An air actuator drives a butterfly valve through a hand gear, and this loose piece carries the torque from the actuator's pinion down to the gear's hub: 70 N m in normal use, and 251 N m if the disc jams at 8 bar. Taking the ledge inside the hub as zero, a 17 mm square socket below it is free for 28 mm, a 25 mm bore surrounds the piece for the first 31 mm above it, and the pinion's 17 mm square socket opens at 94 mm and is 21 mm deep. The piece is dropped in before the actuator is lowered on, must not slip out of either socket, and is needed 2,000 times a year.

Nothing fastens this piece, so its shape has to keep it in place. A 24 mm collar, 93.4 mm long, rests on the hub's ledge and ends 0.6 mm below the pinion. It can neither sink nor climb out of the lower socket.

Both ends are turned to 22 mm and milled to a 16.9 mm square, which leaves 0.1 mm of play for dropping the actuator on. The lower square is 24 mm long in 28 mm of room. The upper one enters the pinion by 18 mm and stops 3 mm short of the socket's floor. Chamfered ends help both in.

The squares are the weakest sections. At 70 N m they see 70,000 / (0.208 × 16.9³) = 70 MPa of shear, which plain C45 would bear. A jam at 8 bar gives 250 MPa, about 40% beyond the shear yield of normalised C45, 0.577 × 305 = 176 MPa, and could twist squares of that steel. So the piece is made of 42CrMo4, quenched and tempered to a yield of at least 650 MPa: that is 375 MPa in shear, 1.5 times what the jam gives, in squares that still fit the 17 mm sockets. It is cut from bar bought in that state, so nothing is hardened after milling. The steel is zinc plated against damp.

The part in FreeCAD (millimetres):

```python
"""Coupling of quenched and tempered 42CrMo4, upright along z. The hub's ledge is at z = 45 (SOCKET_Z), not at zero."""

import FreeCAD as App
import Part
from FreeCAD import Vector

SQUARE_PLAY = 0.1
RECESS_H = 3
SQUARE = 17
STEM_D = 22
PEDESTAL_Z = 136
SOCKET_Z = 45
COUPLING_D = 24
END_FLOAT = 0.6
SOCKET_H = 21


def flats(shaft, across, start, end):
    """Mills a square on a shaft along z."""
    square = Part.makeBox(across, across, end - start, Vector(-across / 2, -across / 2, start))
    return shaft.common(square)


COUPLING_Z = (SOCKET_Z - 24, SOCKET_Z, PEDESTAL_Z + RECESS_H - END_FLOAT, PEDESTAL_Z + SOCKET_H)

foot, low, high, top = COUPLING_Z
r, end = COUPLING_D / 2, STEM_D / 2

# Squared shaft with chamfered ends
shaft = Part.makeCylinder(end, top - foot, Vector(0, 0, foot))
shaft = shaft.makeChamfer(1, [e for e in shaft.Edges if isinstance(e.Curve, Part.Circle)])
shaft = flats(shaft, SQUARE - SQUARE_PLAY, foot, top)

# Round body between the two squares
body = Part.makeCylinder(r, high - low, Vector(0, 0, low))

result = body.fuse(shaft).removeSplitter()
Part.show(result)
```
